Across the back of a powered lifting suit, one beam carries both arms. From the middle of the back and hip height, as (across, up): M8 screws from two uprights enter at (±85, 305) and (±85, 335), and a 20 mm arm pin is pressed in at (±400, 320). Round each pin, a 14 mm lock bolt drops 7 mm into the beam at 56 mm radius, every 20° from straight up to 80° inboard. An 8 mm stop dowel, reaching in 4.5 mm, travels at 26 mm radius from 30° outboard to 90° inboard. An air tank needs M6 screws at (±42, 330), a lifting lug M5 at (0, 302) and (0, 338), and two guard arms M6 from above at ±243 and ±261, on a face at height 346. Each arm brings 215 Nm in the beam's plane, 3.8 kN at the bolt, or 200 Nm of twist. Ten a year.

The pins set the thickness. A 200 Nm moment on a 20 mm pin in a 20 mm seat gives an edge pressure of 6M/(dL²) = 150 MPa. A 10 mm seat would see 600 MPa, above the yield of 7075-T6, so the beam is 20 mm 7075 plate.

It is 52 mm high between the arms and rises at both ends to 388 mm, to hold the row of lock holes. These are 14.25 mm, which leaves the bolt 0.25 mm of play. At 3.8 kN the bolt bears on 14 x 7 mm with 39 MPa.

Seven slots, 22 mm high, lighten the middle line, where bending needs metal least. Twist round those slots is the harder case, at an estimated 85 MPa, still to be tested.

The outline and the 5.5 mm deep stop slots are routed. The holes are drilled and reamed in a jig, which keeps both pins and their lock holes in register at 800 mm apart.

CAD program (FreeCAD, mm):

```python
"""Shoulder beam."""

import math
import FreeCAD as App
import Part
from FreeCAD import Vector

LEFT, RIGHT = -1, 1
SIDES = (LEFT, RIGHT)
RANGES = {"shoulder swing": (-30, 90)}
PITCH = {6: 1}
CLEAR = {5: 5.5, 6: 6.6}
EDGE = 0.4  # lead-in chamfer of turned pieces


def polar(radius, angle):
    return Vector(radius * math.cos(math.radians(angle)), radius * math.sin(math.radians(angle)), 0)


SHOULDER_PIN = 20
STOP_R, STOP_D = 26, 8
STOP_PLAY = 0.4
LOCK_R = 56
LOCK_BOLT = 14
LOCK_PLAY = 0.25
LOCK_STEP = 20
LOCK_ANGLES = {"shoulder swing": range(0, 90, LOCK_STEP)}
SECTOR_R = LOCK_R + 12
BEAM_T = 20
UPRIGHT_Y = 85
ARM_Y = 400  # the arms hang outside the hip drives and the valve covers
SHOULDER_PIVOT = (ARM_Y, 320)
SHOULDER_BEAM_Z = (294, 346)
FRAME_BOLTS_Z = (-15, 15, 305, 335)
SPINE_BOLTS_Z = (302, 338)
LOOP_Y = 252
TANK_FEET = (42, 330)


def corner(before, at, after, radius):
    """Start, middle and end of the arc that rounds a corner."""
    a, b = (before - at).normalize(), (after - at).normalize()
    half, inward = a.getAngle(b) / 2, (a + b).normalize()
    return at + a * (radius / math.tan(half)), at + inward * (radius / math.sin(half) - radius), at + b * (radius / math.tan(half))


def outline(points):
    """A flat face through points (x, y, corner radius)."""
    spots = [Vector(x, y, 0) for x, y, _ in points]
    corners = [corner(spots[k - 1], p, spots[(k + 1) % len(spots)], points[k][2]) for k, p in enumerate(spots)]
    edges = []
    for (a, middle, b), following in zip(corners, corners[1:] + corners[:1]):
        edges.append(Part.Arc(a, middle, b).toShape())
        edges.append(Part.LineSegment(b, following[0]).toShape())
    return Part.Face(Part.Wire(edges))


def long_slot(x, y, length, width):
    """A flat face with round ends, lying along x."""
    r = width / 2
    h = length / 2 - r
    a, b = Vector(x - h, y - r, 0), Vector(x + h, y - r, 0)
    c, d = Vector(x + h, y + r, 0), Vector(x - h, y + r, 0)
    return Part.Face(Part.Wire([
        Part.LineSegment(a, b).toShape(),
        Part.Arc(b, Vector(x + h + r, y, 0), c).toShape(),
        Part.LineSegment(c, d).toShape(),
        Part.Arc(d, Vector(x - h - r, y, 0), a).toShape(),
    ]))


def tapped(size, depth, point, way):
    """The room of a blind tapped hole from point along way: the thread, and the tap drill beyond it."""
    pitch = PITCH[size]
    core, floor = (size - pitch) / 2, depth + 2 * pitch
    return [
        Part.makeCylinder(size / 2, depth, point, way),
        Part.makeCylinder(core, floor - depth, point + way * depth, way),
        Part.makeCone(core, 0, 0.6 * core, point + way * floor, way),
    ]


def arc_slot(first, last):
    """The slot in which a pivot's dowel runs from one angle to the other."""
    play = math.degrees(STOP_PLAY / 2 / STOP_R)
    start, end = min(first, last) + play, max(first, last) - play
    middle, r = (start + end) / 2, (STOP_D + STOP_PLAY) / 2
    inner, outer = STOP_R - r, STOP_R + r
    return Part.Face(Part.Wire([
        Part.Arc(polar(outer, start), polar(outer, middle), polar(outer, end)).toShape(),
        Part.Arc(polar(outer, end), polar(STOP_R, end) + polar(r, end + 90), polar(inner, end)).toShape(),
        Part.Arc(polar(inner, end), polar(inner, middle), polar(inner, start)).toShape(),
        Part.Arc(polar(inner, start), polar(STOP_R, start) + polar(r, start - 90), polar(outer, start)).toShape(),
    ]))


def seat(d, x, y, z0, z1):
    """A bore with a lead-in at both ends."""
    r = d / 2
    return [
        Part.makeCone(r + EDGE, r, EDGE, Vector(x, y, z0)),
        Part.makeCylinder(r, z1 - z0 - 2 * EDGE, Vector(x, y, z0 + EDGE)),
        Part.makeCone(r, r + EDGE, EDGE, Vector(x, y, z1 - EDGE)),
    ]


SLOT_DEPTH = 5.5


def both_sides(points):
    return list(points) + [(-p[0], *p[1:]) for p in points[::-1]]


def frame_bolts(low, high):
    return [(y, z) for y in (-UPRIGHT_Y, UPRIGHT_Y) for z in FRAME_BOLTS_Z if low < z < high]


def hole(d, x, y):
    return Part.makeCylinder(d / 2, BEAM_T + 2, Vector(x, y, -1))


OUTRIGGER_BOLTS = (-9, 9)
SWING_SLOTS = {side: [90 + side * a for a in RANGES["shoulder swing"]] for side in SIDES}
LOCK_HOLES = {side: [Vector(side * SHOULDER_PIVOT[0], SHOULDER_PIVOT[1], 0) + polar(LOCK_R, 90 + side * a) for a in LOCK_ANGLES["shoulder swing"]] for side in SIDES}

(y, z), (low, top) = SHOULDER_PIVOT, SHOULDER_BEAM_Z
beam = outline(both_sides([(180, low, 100), (y + 22, z - 22, 21), (y + 29, z + SECTOR_R, 14), (y - 45, z + SECTOR_R, 40), (y - SECTOR_R - 2, top, 3)])).extrude(Vector(0, 0, BEAM_T))

cuts = []
for middle, length in ((0, 56), *((side * across, long) for side in SIDES for across, long in ((138, 56), (206, 44), (296, 44)))):
    window = long_slot(middle, (low + top) / 2, length, 22)
    window.translate(Vector(0, 0, -1))
    cuts.append(window.extrude(Vector(0, 0, BEAM_T + 2)))
cuts += [hole(8, *p) for p in frame_bolts(low, top)]
cuts += [hole(CLEAR[6], side * TANK_FEET[0], TANK_FEET[1]) for side in SIDES]
cuts += [hole(CLEAR[5], 0, height) for height in SPINE_BOLTS_Z]
for side in SIDES:
    cuts += [hole(LOCK_BOLT + LOCK_PLAY, p.x, p.y) for p in LOCK_HOLES[side]]
    cuts += seat(SHOULDER_PIN, side * y, z, 0, BEAM_T)
    slot = arc_slot(*SWING_SLOTS[side])
    slot.translate(Vector(side * y, z, BEAM_T - SLOT_DEPTH))
    cuts.append(slot.extrude(Vector(0, 0, SLOT_DEPTH + 1)))
    for across in OUTRIGGER_BOLTS:
        cuts += tapped(6, 14, Vector(side * LOOP_Y + across, top, BEAM_T / 2), Vector(0, -1, 0))

result = beam.cut(cuts).removeSplitter()
Part.show(result)
```
